Design the cover for the belly opening of a small quadcopter. It also carries a video board and a camera that looks straight down. Positions are from the craft's middle, y aft, z above the ground.

- Opening: x ±12, y -52 to -17, in a flat floor from z 16.7 to 17.7.
- The shell has posts at (±15, -33), piloted from below for 1.4 mm screws.
- Video board: 22 x 34 x 0.8, centre y -34.5, underside at z 20.6, holes for 1.4 mm screws at (±8.6, -41.5). It gets warm and needs air.
- Camera at (0, -38): a 7 mm barrel, 3 long, under an 8 x 8 x 3 base. Foam under the board pushes it down. Its picture must stay square to the craft.
- Keep at least 10 mm off the ground.
- Dry use, with knocks from rough landings.
- 100,000 a year.

The camera's 6 mm height under the board won't fit above the floor, so the cover is a shallow tray that bulges down to z 13. It is moulded in ABS with 1 mm walls and 3° sides.

Two ears reach out to the shell's posts and take the screws. Tongues stand 0.15 mm inside the ends of the opening and locate the cover lengthwise. The rear tongue is taller, up to z 20.6, and so carries the free end of the board. Two bosses at its screw holes carry the other end.

The camera's barrel drops into a 7.1 mm hole with a raised ring round it, and its base rests on the ring at z 16.2. Two ribs 8.1 mm apart flank the square base and keep it from turning. Their lead-ins guide it in.

Twelve slots 1.6 mm wide, six at each end of the board, let air through. Everything draws in one direction, so the mould is a plain two-part one.

CAD program (build123d, mm):

```python
"""Belly cover."""

import math
from build123d import *

WALL = 1.0
DRAFT, POST_DRAFT, RIB_DRAFT, SHUT_OFF = 1.0, 0.8, 0.6, 3.0
LEAD_IN = 0.3
BELLY = 16.7
BOSS_D = 3.3
MEDIUM = 1.4
PILOT = 0.8  # of a screw's diameter
FLOOR = BELLY + WALL
HATCH_HALF, HATCH_Y0, HATCH_Y1, HATCH_Z = 12, -52, -17, 13  # belly opening and its cover
DOWN_CAMERA_Y, EAR_W = -38, 4.4
VENT_W, VENT_PITCH = 1.6, 3.4
MODULE_W = 8
BARREL_D = 7
BARREL_L = 3
VIDEO_Z = 20.6
FLIGHT_POST_X, FLIGHT_POST_Y = 15, (-33, -14)
FLIGHT_SCREWS = [(s * FLIGHT_POST_X, y) for y in FLIGHT_POST_Y for s in (1, -1)]
HATCH_SCREWS = FLIGHT_SCREWS[:2]  # from below, in the same posts
VIDEO_SCREWS = [(s * 8.6, -41.5) for s in (1, -1)]


def tan(degrees):
    return math.tan(math.radians(degrees))


def both(*solids):
    """Solids and their mirror images left to right."""
    return [*solids, *(s.mirror(Plane.YZ) for s in solids)]


def symmetric(points):
    """The whole outline from its +x half."""
    return [*points, *((-x, y) for x, y in reversed(points))]


def inset(points, by):
    """A counter-clockwise polygon with its sides moved inward."""
    corners = [Vector(p) for p in points]
    inward = [Vector(0, 0, 1).cross(b - a).normalized() for a, b in zip(corners, corners[1:] + corners[:1])]
    moved = [p + (m + n) * (by / (1 + m.dot(n))) for p, m, n in zip(corners, inward[-1:] + inward, inward)]
    return [(p.X, p.Y) for p in moved]


def outline(points, radius=0):
    """A polygon, its corners rounded."""
    with BuildSketch() as sketch:
        Polygon(*points, align=None)
        if radius:
            fillet(sketch.vertices(), radius)
    return sketch.sketch


def drafted(sketch, z0, z1, angle=DRAFT):
    """The sketch raised from z0 to z1, up or down, its walls leaning in by the draft angle."""
    way = Vector(0, 0, math.copysign(1, z1 - z0))
    solid = Solid.extrude(sketch.face().moved(Pos(0, 0, z0)), way * abs(z1 - z0))
    walls = [f for f in solid.faces() if abs(f.normal_at().Z) < 0.5]
    return solid.draft(walls, Plane((0, 0, z0), z_dir=way), angle) if angle else solid


def post(x, y, d, root, tip, angle=POST_DRAFT):
    """A boss or a core pin along z, d across at its tip and wider at its root."""
    high = abs(tip - root)
    plane = Plane((x, y, root), z_dir=(0, 0, tip - root))
    return Solid.make_cone(d / 2 + high * tan(angle), d / 2, high, plane) if angle else Solid.make_cylinder(d / 2, high, plane)


def rib(x0, x1, y0, y1, root, tip, angle=RIB_DRAFT):
    """A rib or block along z, true to size at its tip and wider at its root."""
    return drafted(outline([(x0, y0), (x1, y0), (x1, y1), (x0, y1)]), tip, root, -angle)


def hatch_form(wall):
    """The belly cover as one solid, or the room a wall inside it."""
    plan = inset(symmetric([(HATCH_HALF + 1.1, HATCH_Y0 - 1.1), (HATCH_HALF + 1.1, HATCH_Y1 + 1.1)]), wall)
    with BuildPart() as form:
        add(drafted(outline(plan, 2.5 - wall), BELLY + wall / 100, HATCH_Z + wall, SHUT_OFF))
        fillet(form.edges().group_by(Axis.Z)[0], 1.4 - wall)
    return form.part


def module_fences(y, root, tip):
    """Two ribs with lead-ins that flank a camera module's square base, and keep its picture level."""
    fence = rib(MODULE_W / 2 + 0.05, MODULE_W / 2 + 0.05 + WALL, y - 3, y + 3, root, tip)
    return both(fence.chamfer(LEAD_IN, None, fence.edges().group_by(Axis.Z)[-1 if tip > root else 0].sort_by(Axis.X)[:1]))


with BuildPart() as cover:
    add(hatch_form(0))
    add(hatch_form(WALL), mode=Mode.SUBTRACT)
    with BuildSketch(Plane.XY.offset(BELLY - WALL)):  # ears
        with Locations((0, HATCH_SCREWS[0][1])):
            SlotCenterToCenter(2 * FLIGHT_POST_X, EAR_W)
            Rectangle(2 * HATCH_HALF + 1, 6, mode=Mode.SUBTRACT)
    extrude(amount=WALL)
    root = HATCH_Z + 0.5
    add([post(x, y, BOSS_D, root, VIDEO_Z) for x, y in VIDEO_SCREWS])
    for x, y, way, top in ((0, HATCH_Y1, -1, VIDEO_Z), (7, HATCH_Y0, 1, FLOOR), (-7, HATCH_Y0, 1, FLOOR)):  # tongues that locate it; the rear one carries the board
        add(rib(x - 2, x + 2, *sorted((y + way * 0.15, y + way * 1.15)), root + 0.3, top))
        add(rib(x - 1.5, x + 1.5, *sorted((y - way * 0.4, y + way * 0.6)), root + 0.3, BELLY))
    seat = HATCH_Z + 0.2 + BARREL_L  # of the bottom camera
    add([post(0, DOWN_CAMERA_Y, BARREL_D + 2.4, root, seat), *module_fences(DOWN_CAMERA_Y, root, seat + 1.8)])
    add(post(0, DOWN_CAMERA_Y, BARREL_D, seat + 0.05, seat - LEAD_IN, 45), mode=Mode.SUBTRACT)
    add([post(x, y, PILOT * MEDIUM, HATCH_Z + WALL, VIDEO_Z + 1, 0) for x, y in VIDEO_SCREWS], mode=Mode.SUBTRACT)
    with BuildSketch(Plane.XY.offset(HATCH_Z - 1)):
        with Locations((0, DOWN_CAMERA_Y)):
            Circle(BARREL_D / 2 + 0.05)
        with Locations(*HATCH_SCREWS):
            Circle(MEDIUM / 2 + 0.15)
        with Locations((0, -26)):  # vents
            with GridLocations(VENT_PITCH, 1, 6, 1):
                SlotOverall(11, VENT_W, rotation=90)
        with Locations((0, -47)):
            with GridLocations(VENT_PITCH, 1, 6, 1):
                SlotOverall(4.4, VENT_W, rotation=90)
    extrude(amount=6, mode=Mode.SUBTRACT)

result = cover.part
```
